Inside a tilting camera head, one piece must join a 220 g camera block, the plastic shell and two shafts. Coordinates are in mm from the middle of the tilt axis: x across, y forward, z up.

The block is 40 wide and rests at z = -21, with M2 threads at (±13, -18) and (±13, 12). The shell's bosses touch at z = -24, and its M3 screws come up at (±9, ±30). Each shaft has a 19 collar bearing at x = ±35, a 14 spigot 1.8 long with a flat 6.2 from its centre, and an M12 nut, 17 across flats, inside.

On the -x side the piece must also trip a sensor and stop the tilt. The sensor's 5 wide slot is 17.5 from the axis, open from x = -42 to -46.5. Two 4.2 posts end at x = -42. A hand on the rim in front of the lens brings 6.2 N m against them. 20,000 a year.

All these faces can come from one strip, so the cradle is stamped and bent from 3 mm aluminium 5052-H32. It is light and thick enough to tap M3 for the shell's screws.

The floor, 38 x 76 mm, fills the space between block and shell, from -24 to -21. From its middle two walls 24 mm wide rise to the shafts, with outer faces at ±35. Their 14.1 mm holes have a flat, so the shafts can't turn.

The -x wall runs higher and bends outward into a tongue 17.5 mm above the axis. It narrows to 8 mm and ends at x = -45.8, inside the sensor's slot and 3.8 mm past the posts' ends. One tongue thus serves as flag and stop.

The stop force is 6.2 / 0.0175 = 354 N. It acts 10.4 mm outside the wall's middle and twists its 24 x 3 mm section: 354 x 10.4 / (0.307 x 24 x 9) = 56 MPa of shear. The floor's arm out to this wall has the same section and takes the whole 6.2 N m as twist: 6200 / (0.307 x 24 x 9) = 93 MPa. The alloy typically yields at 193 MPa, or 0.58 x 193 = 112 MPa in shear, so it carries both. Sheet at the grade's minimum, about 160 MPa or 93 in shear, just begins to yield at its surface; the arm gives way only at 93 x 9 x (24 - 1) / 2 = 9600 N mm, or 9.6 N m.

The part in OpenSCAD (millimetres):

```openscad
// Cradle.

$fn = 96;

function mirrored(points) = [for (p = points) for (side = [1, -1]) [side * p.x, p.y]];

CRADLE_SCREWS = mirrored([[9, -30], [9, 30]]);
BLOCK_SCREWS = mirrored([[13, -18], [13, 12]]);
CRADLE_X = 35;
CRADLE_Z = -24;
CRADLE_T = 3;
CRADLE_FLOOR = [38, 76];
CRADLE_ARM = 24;
CRADLE_PILOT = 4;
HUB_D = 14;
FLAT = 6.2;
TILT_FLAG_R = 17.5;
TILT_FLAG_W = 8;
TILT_FLAG_ROOT = 41;
TILT_FLAG_X = 45.8;
eps = 0.01;

// Points of a quarter arc about c, from angle a to angle b.
function quarter(c, r, a, b, n = $fn / 4) =
    [for (i = [0 : n]) let (t = a + (b - a) * i / n) c + r * [cos(t), sin(t)]];

// A circle facing along x, with one flat on top, toward +z.
module keyed(d, flat, length) {
    rotate([90, 0, 90])
        linear_extrude(length, center = true)
            difference() {
                circle(d = d);
                translate([-d / 2, flat]) square(d);
            }
}

// The strip across the full width, with square bends of one thickness inner radius.
module bent_strip() {
    x = CRADLE_X - CRADLE_T;
    low = TILT_FLAG_R - CRADLE_T / 2;
    high = TILT_FLAG_R + CRADLE_T / 2;
    inner = CRADLE_T;
    outer = 2 * CRADLE_T;

    // Bend centres
    flag = [-CRADLE_X - inner, low - inner];
    left = [-CRADLE_X + outer, CRADLE_Z + outer];
    right = [CRADLE_X - outer, CRADLE_Z + outer];

    rotate([90, 0, 0])
        linear_extrude(CRADLE_FLOOR.y + 2 * eps, center = true)
            polygon(concat(
                [[-TILT_FLAG_X, high]],
                quarter(flag, outer, 90, 0),
                quarter(left, inner, 180, 270),
                quarter(right, inner, 270, 360),
                [[x, CRADLE_ARM / 2], [CRADLE_X, CRADLE_ARM / 2]],
                quarter(right, outer, 360, 270),
                quarter(left, outer, 270, 180),
                quarter(flag, inner, 0, 90),
                [[-TILT_FLAG_X, low]]
            ));
}

// The cradle's floor, its cross arms and the tilt flag, from above.
module cradle_outline() {
    height = -2 * CRADLE_Z + 2 * eps;
    linear_extrude(height, center = true) {
        offset(r = 3) offset(delta = -3) square(CRADLE_FLOOR, center = true);
        square([2 * TILT_FLAG_ROOT, CRADLE_ARM], center = true);
        square([2 * (TILT_FLAG_X + eps), TILT_FLAG_W], center = true);
    }
}

module floor_holes(places, d) {
    for (p = places)
        translate([p.x, p.y, CRADLE_Z - eps])
            cylinder(d = d, h = CRADLE_T + 2 * eps);
}

module cradle() {
    difference() {
        intersection() {
            bent_strip();
            cradle_outline();
        }
        floor_holes(CRADLE_SCREWS, 3);
        floor_holes(BLOCK_SCREWS, 2.4);
        floor_holes([[0, 0]], CRADLE_PILOT);
        keyed(HUB_D + 0.1, FLAT + 0.05, 2 * (CRADLE_X + eps));
    }
}

cradle();
```
